- Keeps a free-running belt pulley from climbing off its pin.
- Datum: the pulley's top face, z 0, with the pulley 0.15 above the boss below it.
- Pin: smooth steel, 2 across, fixed; its end stands at z 3.2.
- Pulley: acetal, bore 2.15, 450 rpm.
- The pulley needs a few tenths of free height, set without a gauge.
- A cover lies at z 6.1.
- Load: only the slight lift of a crooked belt, well under 1 N.
- Fitted last, by hand press from above. 300,000 a year.

With so little load, a press-on cap is enough and saves a groove in the pin and a clip. I mould it in acetal, which is springy enough for a press fit. Against the pulley, which is acetal too, it is a poor pair: run dry, the two squeak and wear. Under so slight a load a dab of grease on the pulley's top face is enough, put on before the cap.

The bore is 1.92 mm, 0.08 under the smooth pin, with a chamfered mouth. It is closed after 3 mm, so the cap bottoms on the pin's end and its foot stops 0.2 mm above the pulley. With the 0.15 below, the pulley has 0.35 mm of end float, and nobody has to measure it.

The foot is 4.8 mm across. That covers the pulley's bore. At 4 mm high the cap keeps 1 mm of material over the pin and ends 1.9 mm under the cover. The grip after long storage is to be tested.

CAD program (CadQuery, mm):

```python
"""Pin collar. A cap that bottoms on the idler pin's plain end, and so sets the pulley's end float.

Here z 0 is the cap's foot, 0.2 above the pulley's top face."""

from math import radians, tan
import cadquery as cq

WALL = 1.5
DRAFT = 1
WELL_ROOF = 23
WELL_TOP = WELL_ROOF + WALL
CASE_BOTTOM = WELL_TOP + 0.1
IDLER_PIN_L = 26
PIN_COLLAR_H = 4
PLAIN_PRESS_D = 1.92
PULLEY_TOP = 47.4
PIN_COLLAR_Z = PULLEY_TOP + 0.2


def post(d, height, draft=DRAFT):
    """A round boss, d across at z 0, narrowing upward."""
    return cq.Workplane(obj=cq.Solid.makeCone(d / 2, d / 2 - height * tan(radians(draft)), height))


collar = (
    post(4.8, PIN_COLLAR_H)
    .faces("<Z")
    .workplane()
    .hole(PLAIN_PRESS_D, CASE_BOTTOM + IDLER_PIN_L - PIN_COLLAR_Z)
    .faces("<Z")
    .edges(cq.selectors.RadiusNthSelector(0))
    .chamfer(0.3)
)

result = collar
```
